- Wrist at the end of a tool's side arm. A cup mount must tilt about the arm and swing about a pin square to it, then stay put.
- Datum: the arm's end shoulder, on the arm's axis.
- Arm: 25 mm bar, spigot 15.95 mm by 10 mm long, M10 thread 22 mm deep from the spigot's face.
- Pin: 18.95 mm diameter, 25 mm long, solid. Its axis is 22 mm out from the datum and 19 mm below the arm's axis. The mount's flat face lies 12.5 mm to the side of the arm's axis.
- Hold 9 N m about the arm and 8 N m about the pin.
- One turn of one key should free or lock both.
- Room: 42 mm out from the datum.
- 120 a year.

One key for two axes means one screw that does two jobs. An M10 screw runs along the arm's axis through both cheeks of a slit body into the arm. It draws the outer cheek in, which closes the pin's bore, and the same force presses the head on the arm's shoulder.

At 25 N m the screw pulls 12.5 kN. The shoulder holds 12,500 × 0.15 × 0.0102 = 19 N m. The pin holds about 12,500 × 2 × 0.15 × 0.0095 = 36 N m before the cheeks' lever is counted.

The 2 mm slit runs from the top into the pin's bore. The barrel round the bore has a 16 mm radius, which leaves 6.5 mm of wall as the hinge. The 16 mm socket is 10.5 mm deep, so the spigot never bottoms. The screw's head sinks into a 17 mm counterbore within the 38 mm length. The body is milled from 6061-T6: side outline and pin bore first, slit last.

The part in CadQuery (millimetres):

```python
"""Swivel head."""

import cadquery as cq

LEAD = 0.5  # lead-in chamfer of bores, pins and spigots
SLIT = 2
M6, M8, M10 = (6, 1, 5), (8, 1.25, 6.8), (10, 1.5, 8.5)
CLEAR = {M6: 6.6, M8: 9, M10: 11}  # clearance holes, ISO 273
COUNTERBORE = {M6: 11, M8: 14, M10: 17}
BAR_D = 25
SPIGOT_D, SPIGOT_L = 16, 10  # centres the swivel head
HEAD_L = 38
PIN_D = 19
PIN_X, PIN_DROP = 22, 19  # pin axis from the arm's shoulder and below its axis
BARREL_R = HEAD_L - PIN_X
CHEEK_DROP, COVE_R = 13, 5.5
HEAD_SEAT = 27.5  # arm's shoulder to the screw's seat
SOCKET_L = SPIGOT_L + 0.5


def head_outline():
    """The swivel head seen along its pin."""
    return (
        cq.Workplane("XZ")
        .moveTo(0, -CHEEK_DROP)
        .lineTo(0, BAR_D)
        .lineTo(HEAD_L, BAR_D)
        .lineTo(HEAD_L, -PIN_DROP)
        .threePointArc((PIN_X, -PIN_DROP - BARREL_R), (PIN_X - BARREL_R, -PIN_DROP))
        .lineTo(PIN_X - BARREL_R, -CHEEK_DROP - COVE_R)
        .tangentArcPoint((-COVE_R, COVE_R))
        .close()
    )


# round above the bar's axis, flat cheeks below it
section = (
    cq.Workplane("YZ")
    .moveTo(-BAR_D / 2, 0)
    .threePointArc((0, BAR_D / 2), (BAR_D / 2, 0))
    .lineTo(BAR_D / 2, -PIN_DROP - BARREL_R - 1)
    .lineTo(-BAR_D / 2, -PIN_DROP - BARREL_R - 1)
    .close()
    .extrude(HEAD_L + 1, both=True)
)

head = head_outline().extrude(BAR_D, both=True).intersect(section)

# pin bore, spigot socket with the screw's clearance hole, and the screw's seat
head = (
    head.faces("<Y")
    .workplane(origin=(PIN_X, 0, -PIN_DROP))
    .hole(PIN_D)
    .faces("<X")
    .workplane(origin=(0, 0, 0))
    .cboreHole(CLEAR[M10], SPIGOT_D, SOCKET_L)
    .faces(">X")
    .workplane(origin=(HEAD_L, 0, 0))
    .hole(COUNTERBORE[M10], HEAD_L - HEAD_SEAT)
)

# the bores' mouths are the only full circles on the outer faces
head = (
    head.faces("<X or >X or |Y")
    .edges("%CIRCLE")
    .filter(lambda e: e.IsClosed())
    .chamfer(LEAD)
)

slit = cq.Workplane(origin=(PIN_X, 0, -PIN_DROP)).box(
    SLIT, BAR_D + 2, PIN_DROP + BAR_D, centered=(True, True, False)
)

result = head.cut(slit)
```
